A magazine table is lifted away for cleaning and must drop back into place on two pins, 1,360 mm apart. The other pin sits in a round hole and fixes the table's position; yours only stops it from turning. The welded table may have its pins up to 3 mm nearer or farther apart than drawn.

The pin is 28 mm in diameter, tapers to 20 mm at its tip, and reaches 19 mm below a 48 mm collar, whose lower edge has a 0.3 mm chamfer. The collar must come to rest 20 mm above a steel floor strip, 56 mm wide, with 1.3 kN on it. The strip has two M5 threads, at 19 mm across and 22 mm along from the pin's centre, diagonally opposite. Operators may set the table down 10 mm out of place. The floor is wet. 200 a year.

Turning is stopped across the line between the pins; along it the pin must be free. So the hole is a slot, 28.2 mm wide and 34.2 mm long: 0.1 mm of play each side across, and 3 mm each way along.

Its mouth has a 7 mm chamfer at 45°. With the 4 mm taper of the pin that catches a table 11 mm out of place.

The block is 54 x 66 x 20 mm, so its top carries the collar. With the pin in the middle of the slot, about 125 mm² of land is left beside the mouth, and 1.3 kN puts 10.4 MPa on it, which C45 bears easily. The two M5 heads are sunk 5.5 mm, because the collar can pass over them when the pin stands at one end of the slot.

I mill it from C45 bar, which stands the knocks of a steel pin better than mild steel, and zinc-plate it for the wet floor.

The part in build123d (millimetres):

```python
"""Slotted socket. The round socket places the table."""

import math
from dataclasses import dataclass
from build123d import *

PITCH = {2.5: 0.45, 3: 0.5, 4: 0.7, 5: 0.8, 6: 1.0, 8: 1.25, 10: 1.5, 12: 1.75, 16: 1.5}  # M16 is the conduit thread M16 x 1.5
CLEAR = {3: 3.4, 4: 4.5, 5: 5.5, 6: 6.6, 8: 9, 10: 11, 12: 13.5, 16: 18}
HEAD = {3: 5.5, 4: 7, 5: 8.5, 6: 10, 8: 13, 10: 16, 12: 18, 16: 24}
SUNK_HEAD = 2.24  # ISO 10642: head diameter over thread diameter
SOCKET_SIZE = (54, 66)
SOCKET = 20
PIN_R = 14
SOCKET_CONE = 7
SOCKET_SLOT = 6  # the far pin has so much room along the strip, for the tolerance of the welded frame


@dataclass(frozen=True)
class Holes:
    """Like holes. Each spot stands in a hole's mouth, with its z pointing out of the piece."""
    spots: list
    d: float
    depth: float
    kind: str = "clear"  # clear, tapped or reamed
    through: bool = True
    head: tuple = ()  # counterbore: diameter, depth
    sink: float = 0  # countersink diameter
    fine: float = 0  # the pitch of a fine thread

    @property
    def pitch(self):
        return self.fine or PITCH[self.d]

    @property
    def seats(self):
        """Where the screws' heads bear; for a countersunk screw, its top."""
        drop = self.head[1] if self.head else (self.sink - SUNK_HEAD * next(m for m in CLEAR if CLEAR[m] == self.d)) / 2 if self.sink else 0
        return [spot * Pos(0, 0, -drop) for spot in self.spots]


def cleared(spots, m, depth, head=0):
    return Holes(spots, CLEAR[m], depth, head=(HEAD[m] + 1, head) if head else ())


def broken(profile):
    """The corners of a profile; a third number on a corner chamfers it by so much."""
    corners = []
    for k, (r, z, *edge) in enumerate(profile):
        for other in (profile[k - 1], profile[(k + 1) % len(profile)]) if edge else ():
            share = edge[0] / math.dist((r, z), other[:2])
            corners.append((r + (other[0] - r) * share, z + (other[1] - z) * share))
        if not edge:
            corners.append((r, z))
    return corners


def spin(profile, at=Location(), mode=Mode.ADD):
    """Revolves a profile of (radius, z) corners about the z axis of a place."""
    frame = Plane(at)
    with BuildSketch(Plane(frame.origin, frame.x_dir, -frame.y_dir)) as section:
        Polygon(*broken(profile), align=None)
    revolve(section.sketch, Axis(frame.origin, frame.z_dir), mode=mode)


def drill(*patterns):
    for h in patterns:
        r, bottom = h.d / 2, -h.depth
        mouth = [(h.head[0] / 2, 0), (h.head[0] / 2, -h.head[1]), (r, -h.head[1])] if h.head else [(h.sink / 2, 0), (r, r - h.sink / 2)] if h.sink else [(r, 0)]
        floor = [(0, bottom)]
        if h.kind == "tapped" and not h.through:
            core, run_out = (h.d - h.pitch) / 2, bottom - 2.5 * h.pitch
            floor = [(core, bottom), (core, run_out), (0, run_out)]
        with BuildPart(mode=Mode.PRIVATE) as cutter:
            spin([(0, 0), *mouth, (r, bottom), *floor], Rot(0, 0, 45))
        with Locations(*h.spots):
            add(cutter.part, mode=Mode.SUBTRACT)


def block(x, y, z, corner=0, mode=Mode.ADD):
    """A prism between the given limits, with rounded upright edges."""
    with BuildSketch(Plane.XY.offset(z[0])) as outline:
        with Locations((sum(x) / 2, sum(y) / 2)):
            RectangleRounded(x[1] - x[0], y[1] - y[0], corner) if corner else Rectangle(x[1] - x[0], y[1] - y[0])
    extrude(outline.sketch, z[1] - z[0], mode=mode)


def about(size):
    return -size / 2, size / 2


def socket_spots(z):
    return [Pos(way * 19, way * 22, z) for way in (1, -1)]


def pin_socket_holes():
    return [cleared(socket_spots(SOCKET), 5, SOCKET, 5.5)]


with BuildPart() as piece:
    block(*map(about, SOCKET_SIZE), (0, SOCKET), 5)
    with BuildSketch():
        SlotCenterToCenter(SOCKET_SLOT, 2 * (PIN_R + 0.1), rotation=90)
    extrude(amount=SOCKET, mode=Mode.SUBTRACT)
    chamfer(piece.faces().sort_by(Axis.Z)[-1].inner_wires().edges(), SOCKET_CONE)
    drill(*pin_socket_holes())

result = piece.part
```
